Cleaning cloth for a suction-held window robot: it wipes the glass and is also the outer air seal. Users peel it off to wash it. One ships with each robot, 50,000 a year.

Origin at the robot's centre, on the glass:

- It hangs from hook tape whose face is 8 mm above the glass, 229 mm square, open in the middle over 174 x 126 mm.
- Corner rollers, 24 mm across, have their axes at (±105.5, ±105.5) and touch a window frame at 117.5 mm from the centre. They reach down to 5.3 mm above the glass.
- Two tracks at x = ±67.5 touch the glass; their belts are 16 mm wide and reach y = ±54.
- Two chassis keels reach down to 4 mm at x = ±56, up to y = ±55.

It is pressed on with about 18 N in all. We want the unwiped strip along a frame under 3 mm.

This cloth needs a wide unbroken band all round, as close to the frame as the rollers allow. Microfibre felt on foam with a loop back holds on the hooks and peels off. One steel-rule die cuts it flat from the roll, so every feature is in the outline.

The outside is 232 mm square, 1.5 mm short of a frame that the rollers touch. Each corner is cut back 27 mm with a 16 mm inner radius, which leaves 4.5 mm round the roller. That costs wiping in the window's corners.

The opening is 165 x 114 mm. It clears the keels' ends by 2 mm and the belts' outer edges by 7 mm. The band that remains is 33.5 mm wide at the sides and 59 mm at front and rear.

At 8 mm thick it fills the space from tape to glass. Its face is about 32,300 mm², so 18 N presses it with only 0.6 kPa, and drag stays low.

The part in CadQuery (millimetres):

```python
"""Pad."""

import cadquery as cq

PAD_HALF, PAD_T, PAD_RELIEF, PAD_OPENING = 116, 8, 27, (165, 114)
TIP = 4

# The pad's outer outline, cut back round the corner rollers.
reliefs = (
    cq.Workplane("XY")
    .rarray(2 * PAD_HALF, 2 * PAD_HALF, 2, 2)
    .rect(2 * PAD_RELIEF, 2 * PAD_RELIEF)
    .extrude(PAD_T)
)
pad = cq.Workplane("XY").rect(2 * PAD_HALF, 2 * PAD_HALF).extrude(PAD_T).cut(reliefs)


def on_outside(edge):
    c = edge.Center()
    return max(abs(c.x), abs(c.y)) > PAD_HALF - 0.01


pad = pad.edges("|Z").filter(lambda e: not on_outside(e)).fillet(PAD_RELIEF - 11)
pad = pad.edges("|Z").filter(on_outside).fillet(TIP)

opening = cq.Workplane("XY").rect(*PAD_OPENING).extrude(PAD_T).edges("|Z").fillet(3)

result = pad.cut(opening)
```
